Each slot of a 215 V motor stator needs insulation between the copper coils and the steel.

- The stack is 45 mm long. Its bore radius is 25 mm.
- Slot section, as distance from the motor axis along the slot's middle line and distance to either side: mouth 2.5 mm wide from the bore to 27.6; then corners at 27.0/3.7, 39.5/7.1 and 41.4/0 mm. The corners are rounded 0.75 mm.
- A winding needle enters through the mouth, and a closing strip with a 1.9 mm stem fills it afterwards. Both must pass.
- The wire must not touch steel at the tooth tips or at the ends of the stack.
- Winding temperature: up to about 145 °C, in impregnating resin.
- 36,000 a year.

What matters here is thin, tough insulation that leaves room for copper. I take a 0.25 mm class F laminate of polyester film and fleece, cut flat and folded hot over a form to the outline of the slot. It needs no fastening: the slot traps it, and later the resin does.

The film does not stop at the tooth tips. Its two edges turn round them and run 2 mm down the mouth, so the wire meets film and not a punched edge as it goes in. That leaves 2.0 mm of the 2.5 mm mouth open, enough for the 1.9 mm stem. The edges end about 0.6 mm short of the bore, clear of the rotor.

At 49 mm the liner stands 2 mm out of the stack at each end, which lengthens the surface path from coil to steel. Its bends have the slot's own 0.75 mm corners.

The part in build123d (millimetres):

```python
"""Slot liner."""

import math
from build123d import *

TEETH = 12
SHEET, SHEETS = 0.5, 90
STACK_L = SHEET * SHEETS
TOOTH_W, SHOE_R, YOKE_R, SLOT_MOUTH, SLOT_ROUND = 6.8, 27, 40, 2.5, 0.75
LINER_T, LINER_LIP, LINER_PROUD = 0.25, 2, 2  # the lips run round the tooth tips and down the slot's mouth
HALF_PITCH = 180 / TEETH


def from_tooth(along, across):
    """A point beside a tooth, seen from the middle line of the next slot."""
    spot = Vector(along, across).rotate(Axis.Z, -HALF_PITCH)
    return spot.X, spot.Y


SLOT_TIP = from_tooth(SHOE_R, SHOE_R * math.tan(math.radians(HALF_PITCH)) - SLOT_MOUTH / 2 / math.cos(math.radians(HALF_PITCH)))
SLOT_SIDE = [from_tooth(SHOE_R, TOOTH_W / 2), from_tooth(YOKE_R, TOOTH_W / 2)]
SLOT_CORNERS = [SLOT_TIP, *SLOT_SIDE, (YOKE_R / math.cos(math.radians(HALF_PITCH)), 0), *[(u, -v) for u, v in (*SLOT_SIDE[::-1], SLOT_TIP)]]
LINER_END = (SLOT_TIP[0] - LINER_LIP, -SLOT_MOUTH / 2)
LINER_L = STACK_L + 2 * LINER_PROUD

with BuildPart() as liner:
    with BuildSketch():
        with BuildLine():
            FilletPolyline(LINER_END, *SLOT_CORNERS, (LINER_END[0], -LINER_END[1]), radius=SLOT_ROUND)
            offset(amount=LINER_T, side=Side.LEFT)
        make_face()
    extrude(amount=LINER_L)

result = liner.part
```
